A hand-operated rotary table for machine shops has a cast iron platter. This part lines its centre and holds the customers' arbors, from which work is centred.

- Platter bore: 64 mm across, running 145 mm down from the face to a shoulder with a 42 mm hole.
- Arbors: Morse 5, 44.4 mm across at the gauge line, narrowing by 0.0526 mm per mm. They may be just under 50 mm across right behind the taper.
- The socket must run true within 0.03 mm to the spindle's bearing journal, even if the platter bore is a few microns off.
- Work lies flat on the platter's face, so nothing may stand above it.
- Arbors go in and out for years, among coolant and fine chips.
- Quantity: 30 a year.

Arbors and trapped chips would soon score a socket cut in iron, so the taper gets its own hard sleeve. It is turned from 20MnCr5, case-hardened 0.8 mm deep to 60 HRC, then ground outside and in the taper.

A press fit would squeeze the taper out of shape. The outside is therefore 63.98 mm, which leaves 0.02 mm in the bore for retaining compound. Before that sets, the sleeve can be clocked true to the journal.

The sleeve stands on the platter's shoulder and is 144.5 mm long. Its ends are not ground, so the top stays 0.5 mm under the face and work never touches it. A 50 mm mouth leads to the gauge line, 10 mm under the face, and the taper fills the remaining 135 mm. The wall is 9.8 mm at the gauge line and 13.3 mm at the foot. A 1.5 mm chamfer keeps the foot out of the bore's corner.

The model, in OpenSCAD:

```openscad
// Centre sleeve, upright as in the table. Heights are counted from the tilt axis, 119 mm under the platter's face.

$fn = 192;

FACE = 119;
SLEEVE_D = 64;
SLEEVE_L = 145;
MOUTH_D = 50;
MOUTH_DEEP = 10;
SLEEVE_TOP = FACE - 0.5;  // under the face, so that work never rests on it
BOND = 0.02;  // play for the retaining compound, in which the sleeve is clocked true to the journal: a press fit would spoil its taper
MORSE_D = 44.4;  // Morse 5 socket, DIN 228
MORSE_TAPER = 0.0526;
SLEEVE_FOOT = FACE - SLEEVE_L;

// [diameter, station, chamfer]
CENTRE_SLEEVE = [
    [MORSE_D - MORSE_TAPER * (SLEEVE_L - MOUTH_DEEP), SLEEVE_FOOT, 0],
    [SLEEVE_D - BOND, SLEEVE_FOOT, 1.5],
    [SLEEVE_D - BOND, SLEEVE_TOP, 0.5],
    [MOUTH_D, SLEEVE_TOP, 0.5],
    [MOUTH_D, FACE - MOUTH_DEEP, 1],
    [MORSE_D, FACE - MOUTH_DEEP, 0]
];

// A half section as [radius, station] points, with its chamfers.
function corners(outline) =
    let (plain = [for (p = outline) [p[0] / 2, p[1]]], n = len(plain))
    [for (k = [0 : n - 1])
        let (p = plain[k],
             size = outline[k][2],
             sides = [plain[(k + n - 1) % n], plain[(k + 1) % n]])
        each (size > 0 ? [for (q = sides) p + (q - p) * size / norm(q - p)] : [p])];

module section(outline) {
    polygon(corners(outline));
}

rotate_extrude()
    section(CENTRE_SLEEVE);
```
